Both ends of the alien wear the same armour plate, so one design has to fit two different supports. 100,000 a year.

Put the datum on the plate's underside, on its centre line. At the rear, two press-in pins stand 20 mm left and right of the datum, 6.9 mm with ribs over 7.08 and 4.7 mm long, each with a collar that needs a mouth 1 mm deep. At the front, two pegs of the same diameter, 5.2 mm long, stand on the centre line: one at the datum, one 40 mm toward the nose.

The legs swing 90 mm apart on either side. A child may pick the robot up by the plate, 2.7 N in all.

It should look like an insect's back with openings through it, and give builders further holes on a 20 mm grid.

Overlay the two supports and you get four places: left, right, centre and nose. I make them tubes under a thin dome. One row of three runs through the datum, a second row 20 mm behind it gives spare holes, and a single tube stands at the nose. Each has a 7 mm bore with a mouth for a collar. The nose tube is only 5.2 mm high and open at the top, so the end of its peg shows as a ring.

The dome is faceted, about 90 × 70 × 20 mm with 1.6 mm walls, so it stays 10 mm inside the legs on each side. Two raised rails run along its back.

It is moulded in ABS and needs no slides. The windows widen upward, so the mould's two halves can meet in them and draw apart. The tall tubes' bores widen above the grip, up to 8 mm, which keeps their walls thin and lets pins from both halves form the bore.

The model, in CadQuery:

```python
"""Shell. x runs across, y toward the nose, z up from the underside.

The origin is the middle tube of the rear row, 20 mm behind the brief's datum, which lies at y = 20.
"""

import math
import cadquery as cq

PITCH = 10
DRAFT, ROUND_DRAFT, CORE_DRAFT = 0.6, 0.9, 1.5
BORE = 7
MOUTH, MOUTH_DEPTH = 7.85, 1  # leaves the least wall that ABS fills
SOCKET_DEPTH = 4.9
LAND = 2.9  # the plain part of a hole, back from the depth that a peg reaches
TAPER = math.tan(math.radians(CORE_DRAFT))  # of the rest of a hole
SHELL_ROWS = (
    (-17, (3.8, 16.1), (7.2, 13.8), (7.5, 15), (11, 14.2), (15.5, 4.2), 17.7),
    (-8, (3.8, 17.4), (8.4, 15.8), (8.7, 17.3), (12.7, 16.2), (21.2, 4.2), 23.4),
    (4, (3.8, 19.3), (10.3, 17.6), (10.6, 18.9), (14.6, 17.5), (29, 4.3), 31.2),
    (10, (3.8, 20), (10.8, 17.3), (11.1, 18.3), (16.5, 16.2), (32.8, 4.3), 35),
    (30, (3.8, 17.5), (11.4, 13.7), (11.8, 15.2), (14.5, 14.2), (26.5, 4.3), 28.4),
    (33, (3.8, 14.6), (9, 13.4), (10, 13.4), (13.5, 13.2), (25.6, 4.3), 27.4),
    (42, (3.8, 10.4), (8, 10.4), (10, 10.4), (13.5, 9.6), (22.8, 4.3), 24.5),
    (47, (3.8, 8.2), (8, 8.2), (10, 8.2), (13, 7.7), (17, 5.4), 20.7),
    (53, (3.8, 5.7), (7, 5.7), (8.5, 6.4), (11, 6.1), (12.4, 5.4), 14.8),
    (66, (2.5, 2.3), (3.5, 2.3), (3.9, 3.7), (6.5, 3.6), (8.6, 3.1), 11),
    (73.6, (4, 1.5), (5.5, 1.5), (5.9, 2), (7, 2), (8.2, 1.7), 9.1),
)
SHELL_WALL = 1.6
SHELL_WINDOWS = (
    ((12.7, -10.4), (18.1, -7.2), (19.5, -3), (14.3, -1.5)),
    ((16.2, 3), (20.7, 4.6), (29.5, 10.2), (26.1, 20.4), (22, 17), (17.3, 10.9)),
    ((16, 23), (21, 24), (24, 27.7), (22.5, 32)),
    ((7.1, 14.1), (11.6, 11.4), (12, 25.7), (13.8, 29.4), (20, 37.8), (16.8, 42.5), (14.7, 44), (7.4, 29.2)),
    ((8.4, 43.9), (11.2, 48.2), (5.4, 67), (3, 63), (4.2, 58)),
)
SHELL_BROW = ((0.6, 55.5), (5.7, 38.8), (3.4, 32))  # half of the window above the nose
SHELL_TAIL = ((3.7, -8.2), (8.9, -6.5), (7.7, -16), (8.6, -16.7), (11.5, -14.8), (20.2, -10.1), (26, -9.6), (26, -21))
TUBE, NOSE_RING = 10.9, 10.4
TUBE_GRID, NOSE_TUBE = 2 * PITCH, 6 * PITCH
TUBE_TOP_BORE = 8
SHELL_RINGS = ((0, 13.4, -1.0, 0.6), (TUBE_GRID, 13.6, -0.75, -0.15))  # y, height, and slope along x and y
NOSE_HEIGHT = 5.2
PLAY = 0.1


def disc(x, y, diameter, z0, z1, angle):
    """A round body drawn from z0 to z1, narrowing by the mould's draft."""
    r, height = diameter / 2, abs(z1 - z0)
    end = r - height * math.tan(math.radians(angle))
    return cq.Solid.makeCone(r, end, height, cq.Vector(x, y, z0), cq.Vector(0, 0, math.copysign(1, z1 - z0)))


def both_sides(half):
    """The corners of an outline from those of its +x half."""
    return [*half, *((-x, y) for x, y in reversed(half))]


def drawn(corners, z0, z1, angle=DRAFT):
    """An outline drawn from z0 to z1, narrowing by the mould's draft."""
    sides = list(zip(corners, [*corners[1:], corners[0]]))
    area = sum(xa * yb - xb * ya for (xa, ya), (xb, yb) in sides)
    inset = math.copysign(abs(z1 - z0) * math.tan(math.radians(angle)), area)
    normals = [((ya - yb) / math.hypot(xb - xa, yb - ya), (xb - xa) / math.hypot(xb - xa, yb - ya))
               for (xa, ya), (xb, yb) in sides]
    start, end = [(x, y, z0) for x, y in corners], []
    for i, (x, y) in enumerate(corners):
        (ua, va), (ub, vb) = normals[i - 1], normals[i]
        k = inset / (1 + ua * ub + va * vb)
        end.append((x + k * (ua + ub), y + k * (va + vb), z1))
    outlines = [start, end, *([start[i - 1], start[i], end[i], end[i - 1]] for i in range(len(start)))]
    faces = [cq.Face.makeFromWires(cq.Wire.makePolygon([cq.Vector(*p) for p in points], close=True)) for points in outlines]
    return cq.Solid.makeSolid(cq.Shell.makeShell(faces))


def turned(profile):
    """A body of revolution about z from its corners (radius, z)."""
    return cq.Workplane("XZ").polyline(list(dict.fromkeys(profile))).close().revolve(360, (0, 0, 0), (0, 1, 0))


def bore_profile(depth, reach=SOCKET_DEPTH):
    """A hole from its floor up to its mouth: a plain land for a peg that reaches this deep, and a drafted entry."""
    r, land = BORE / 2, min(reach - LAND, depth - 1)
    entry = max(PLAY, (land - MOUTH_DEPTH) * TAPER)
    return [(0, -depth), (r - max(depth - reach, 0) * TAPER, -depth), (r, -min(depth, reach)), (r, -land), (r + entry, -MOUTH_DEPTH)]


def hole_profile(depth, flare=MOUTH_DEPTH * TAPER):
    """The system's hole under z = 0, with its wider mouth."""
    return [*bore_profile(depth), (MOUTH / 2 - flare, -MOUTH_DEPTH), (MOUTH / 2, 0)]


def socket(depth=SOCKET_DEPTH, **form):
    """The body that sinks that hole."""
    return turned([*hole_profile(depth, **form), (MOUTH / 2, PLAY), (0, PLAY)])


def dome(sections):
    """A faceted body through half sections (y, corners in x and z)."""
    wires = [cq.Wire.makePolygon([cq.Vector(x, y, z) for x, z in both_sides(half)], close=True) for y, half in sections]
    return cq.Workplane(obj=cq.Solid.makeLoft(wires, True))


def shell_room():
    """The hollow under the dome, open at the tail."""
    w = SHELL_WALL
    sections = [(y, [(crest[0], crest[1] - w), (foot[0], foot[1] - w), (rail[0] - 0.5 * w, rail[1] - 1.25 * w), (crease[0] - 0.85 * w, crease[1] - 0.7 * w), (rim - 0.4 * w, -1)])
                for y, crest, foot, _, rail, crease, rim in SHELL_ROWS[:-1]]
    return dome([(sections[0][0] - 2, sections[0][1]), *sections])


def shell_windows():
    """The steel that forms the windows and the tail's edge; it widens upward."""
    outlines = [*SHELL_WINDOWS, *([(-x, y) for x, y in window] for window in SHELL_WINDOWS), both_sides(SHELL_BROW), both_sides(SHELL_TAIL)]
    return [drawn(corners, 2 * PITCH + 1, -2) for corners in outlines]


SHELL_TUBES = (*((x, y) for x in (-TUBE_GRID, 0, TUBE_GRID) for y in (0, TUBE_GRID)), (0, NOSE_TUBE))


def shell_bores():
    """The upper part of each tall tube's bore."""
    return [disc(x, y, TUBE_TOP_BORE, 2 * PITCH + 1, NOSE_HEIGHT + PLAY, ROUND_DRAFT) for x, y in SHELL_TUBES[:-1]]


rings = cq.Workplane(obj=disc(0, NOSE_TUBE, NOSE_RING, 0, NOSE_HEIGHT, ROUND_DRAFT))
for y, height, slope_x, slope_y in SHELL_RINGS:
    slope = cq.Plane(origin=(TUBE_GRID, y, height), xDir=(1, 0, slope_x), normal=(-slope_x, -slope_y, 1))
    above = cq.Workplane(slope).rect(6 * PITCH, 6 * PITCH).extrude(6 * PITCH)
    ring = cq.Workplane(obj=disc(TUBE_GRID, y, TUBE, 0, 2 * PITCH + 1, ROUND_DRAFT)).cut(above)
    rings = rings.union(ring).union(ring.mirror("YZ"))

room = shell_room()
for x, y in SHELL_TUBES:
    room = room.cut(cq.Workplane(obj=disc(x, y, TUBE, 2 * PITCH, 0, CORE_DRAFT)))

part = dome([(y, [*corners, (rim, 0)]) for y, *corners, rim in SHELL_ROWS])
for window in shell_windows():
    part = part.cut(cq.Workplane(obj=window))
part = part.union(rings).cut(room)
for bore in shell_bores():
    part = part.cut(cq.Workplane(obj=bore))

tube_socket = socket(NOSE_HEIGHT + PLAY, flare=PLAY).rotate((0, 0, 0), (1, 0, 0), 180)
for x, y in SHELL_TUBES[:-1]:
    part = part.cut(tube_socket.translate((x, y, 0)))

nose_socket = socket(NOSE_HEIGHT / 2)
part = part.cut(nose_socket.rotate((0, 0, 0), (1, 0, 0), 180).translate((0, NOSE_TUBE, 0)))
part = part.cut(nose_socket.translate((0, NOSE_TUBE, NOSE_HEIGHT)))

result = part
```
